A vacuum interrupter's moving stem, 25 mm across, slides 11 mm at about 1 m/s for 20,000 operations, and needs a guide that also stops it from turning, since twist from tightening its M12 drive connection would damage the bellows. Taking the outer face of the interrupter's end cap as datum, the cap has a 30 mm hole and is 1 mm thick, with a bellows of 32 mm inside diameter above it; a bracket plate 10 mm thick, also with a 30 mm hole, begins 2.5 mm below the datum and must be centred on the cap. The stem has a keyway 5 mm wide and 2.5 mm deep that ends 26 mm above the datum when the contacts are open; the guide works dry in air, must pass no current between stem and bracket, and is needed 6,000 times a year.

This guide slides dry and must not conduct, because a metal one would take part of the stem's current through a rubbing contact. Polyamide does both jobs, and at 6,000 a year a moulded part gets its key and flange in one shot.

The flange, 44 mm across and 2.5 mm thick, fills the gap between cap and bracket and is glued to the cap, which gives the key something to react against. Below it a 10 mm spigot centres the bracket; above it 16 mm pass through the cap into the bellows. Both are at most 29.8 mm across, for the 30 mm holes.

The bore is narrowest at the flange, 25.16 mm, and opens by 0.3 mm in diameter toward each end, so two cores can meet there and draw out. The key follows the same rule: 4.7 mm wide at the flange, 4.4 mm at the ends. It stays at least 0.45 mm off the keyway's floor, so only its sides touch.

The key alone can't take the full twist of tightening. An M12 thread of class 8.8 is usually tightened with about 80 N m, which at the key's mean radius of 11.4 mm is 7,000 N on some 50 mm² of its side: 140 MPa, where moist polyamide yields near 45 MPa. The key holds 25 N m at best, and a harder one would only crush the keyway, since the stem's copper is soft from brazing.

So whenever the M12 connection is tightened or undone, a spanner holds the stem by the flexible link's clamp, a slit block 40 mm wide below the bracket. The clamp's M8 screw is tightened first, with 25 N m, and pulls with about 16 kN. The block's leverage doubles that on the stem, and at a friction of 0.15 the grip is 2 × 16,000 N × 0.15 × 25 mm = 120 N m, against the 80 N m needed. The key is left with stray twist and with keeping the stem straight in service.

The part in build123d (millimetres):

```python
"""Stem guide. Its axis is z, which points up into the bellows; the end cap's outer face, the brief's datum, lies at z = 348."""

from math import acos, sin, tan
from build123d import *

ENVELOPE_Z = 360
END_CAP_H = 12
STEM_D = 25
GUIDE_D = 30
GUIDE_FLANGE = 2.5
KEYWAY = (5, 2.5)
RING_PLATE_Z = ENVELOPE_Z - END_CAP_H - GUIDE_FLANGE
RING_PLATE_T = 10


def outline(points):
    """A face through the corners (u, v), or (u, v, radius) where a corner is rounded."""
    marks = []
    for before, corner, after in zip(points[-1:] + points[:-1], points, points[1:] + points[:1]):
        here = Vector(corner[:2])
        if len(corner) < 3 or not corner[2]:
            marks.append([here])
            continue
        a, b = (Vector(before[:2]) - here).normalized(), (Vector(after[:2]) - here).normalized()
        half = acos(a.dot(b)) / 2
        run = corner[2] / tan(half)
        marks.append([here + a * run, here + (a + b).normalized() * corner[2] * (1 / sin(half) - 1), here + b * run])
    if sum(p[0] * q[1] - q[0] * p[1] for p, q in zip(points, points[1:] + points[:1])) < 0:
        marks = [m[::-1] for m in marks[::-1]]
    edges = []
    for mark, following in zip(marks, marks[1:] + marks[:1]):
        if len(mark) == 3:
            edges.append(Edge.make_three_point_arc(*mark))
        if (following[0] - mark[-1]).length > 1e-6:
            edges.append(Edge.make_line(mark[-1], following[0]))
    return Face(Wire(edges))


def corners(u0, u1, v0, v1, r=0):
    return [(u0, v0, r), (u1, v0, r), (u1, v1, r), (u0, v1, r)]


def turned(points, place=Location(), mode=Mode.ADD):
    """An outline in (radius, z), revolved."""
    add(place * Solid.revolve(Plane.XZ * outline(list(points)), 360, Axis.Z), mode=mode)


low, seat, high, r, bore = RING_PLATE_Z - RING_PLATE_T, RING_PLATE_Z + GUIDE_FLANGE, ENVELOPE_Z + 4, GUIDE_D / 2 - 0.1, STEM_D / 2 + 0.08
# The key takes 25 N m at best: hold the stem by its clamp while the M12 connection is tightened or undone.
key = [(Pos(0, 0, z) * outline(corners(less - KEYWAY[0] / 2, KEYWAY[0] / 2 - less, STEM_D / 2 - KEYWAY[1] + 0.3 + less, r - 1))).outer_wire() for z, less in ((low, 0.3), (seat, 0.15), (high, 0.3))]
with BuildPart() as p:
    turned([(bore + 0.15, low), (r - 0.1, low), (r, RING_PLATE_Z), (22, RING_PLATE_Z), (22, seat), (r, seat), (r - 0.15, high), (bore + 0.15, high), (bore, seat)])
    add(Solid.make_loft(key, ruled=True))

result = p.part
```
